Needed: the first reduction wheel of a servo, 20,000 a year. Heights count from its underside, in mm.
- The motor pinion is brass, 12 teeth, module 0.3, 20°, shifted +0.35. It stands 12.33 away, spans −0.4 to 2.7, runs at 15,300 rpm and stalls with 15.9 mN m. The ratio is 70:12.
- The wheel is carried and centred by a bronze pinion, whose lower end is a toothed stub: 11 teeth of module 0.5, shifted +0.35, turned down to Ø6.2. The stub is 2 long, enters from above and ends at 0.5. The wheel must pass its torque to it.
- A fixed boss, Ø8.5, comes up to 0.2 in the middle.
- Another gear turns above, from 3.0.
- The case is plastic and both may swell in damp. Grease is present.

At stall the teeth see 15.9 mN m / 1.8 mm = 8.8 N. On a 2.5 mm face that bends them with roughly 35 MPa, which acetal stands for short stalls. It also runs well against brass at motor speed and is moulded with its teeth in one shot.

The wheel has 70 teeth, shifted −0.35 to match the pinion. Each is thinned by 0.04 mm, which with the slightly wide centre distance leaves room to swell.

The hole has the stub's own tooth shape. It grips the tips by 0.08 mm on the diameter, and if that grip slips, the tooth flanks carry the torque. A cone at the top leads the stub in.

Underneath, a recess 0.5 mm deep lets the rim hang round the fixed boss. It clears the boss by 0.4 mm at the side and 0.3 mm above. A pin gate on the upper face keeps its scar off the teeth.

CAD program (CadQuery, mm):

```python
"""First wheel. Its rim hangs down round the fixed boss."""

import math
import cadquery as cq

FIRST_MODULE, FIRST_WHEEL, FIRST_FACE, FIRST_BACKLASH = 0.3, 70, 2.5, 0.04
SECOND_MODULE, SECOND_PINION = 0.5, 11
PRESSURE_ANGLE = 20
SHIFT, ROOT_R = 0.35, 0.3  # in modules; pinions are shifted out and wheels in
MOULDED_PRESS = 0.08
LEAD_IN = 0.3
STUB_L = 2
STUB_D = 6.2
STUB_MINOR_D = 5.2
BUSH_BOSS_D = 8.5
WHEEL_ROOM = 0.5


def tip_diameter(module, count, shift):
    return module * (count + 2 + 2 * shift)


def root_diameter(module, count, shift):
    return module * (count - 2.5 + 2 * shift)


def gear_plan(module, count, shift, backlash, tip_d, root_d):
    """Involute teeth, one of them on +X."""
    angle = math.radians(PRESSURE_ANGLE)
    base = module * count / 2 * math.cos(angle)
    tip, root = tip_d / 2, root_d / 2
    middle = (root + tip) / 2

    def half(radius):
        roll = math.acos(min(base / radius, 1))
        return (math.pi / 2 + 2 * shift * math.tan(angle) - backlash / module) / count + math.tan(angle) - angle - math.tan(roll) + roll

    def polar(radius, turn):
        return radius * math.cos(turn), radius * math.sin(turn)

    pitch = 2 * math.pi / count
    plan = cq.Workplane("XY").moveTo(*polar(root, -half(root)))
    for i in range(count):
        a = i * pitch
        plan = (
            plan.threePointArc(polar(middle, a - half(middle)), polar(tip, a - half(tip)))
            .threePointArc(polar(tip, a), polar(tip, a + half(tip)))
            .threePointArc(polar(middle, a + half(middle)), polar(root, a + half(root)))
            .threePointArc(polar(root, a + pitch / 2), polar(root, a + pitch - half(root)))
        )
    return plan.close()


r = (STUB_D + LEAD_IN) / 2
tip_d = tip_diameter(FIRST_MODULE, FIRST_WHEEL, -SHIFT)
root_d = root_diameter(FIRST_MODULE, FIRST_WHEEL, -SHIFT)

wheel = (
    gear_plan(FIRST_MODULE, FIRST_WHEEL, -SHIFT, FIRST_BACKLASH, tip_d, root_d)
    .extrude(FIRST_FACE)
    .edges("|Z")
    .filter(lambda e: math.hypot(e.Center().x, e.Center().y) < root_d / 2 + 0.001)
    .fillet(ROOT_R * FIRST_MODULE)
)
recess = (
    cq.Workplane("XY")
    .circle(BUSH_BOSS_D / 2 + WHEEL_ROOM)
    .extrude(FIRST_FACE - STUB_L, taper=20)
)
hole = (
    gear_plan(SECOND_MODULE, SECOND_PINION, SHIFT, 0, STUB_D - MOULDED_PRESS, STUB_MINOR_D)
    .extrude(FIRST_FACE)
    .rotate((0, 0, 0), (0, 0, 1), 180 / SECOND_PINION)
)
lead_in = (
    cq.Workplane("XZ")
    .polyline([(0, FIRST_FACE), (r, FIRST_FACE), (0, FIRST_FACE - r)])
    .close()
    .revolve(360, (0, 0, 0), (0, 1, 0))
)

result = wheel.cut(recess).cut(hole).cut(lead_in)
```
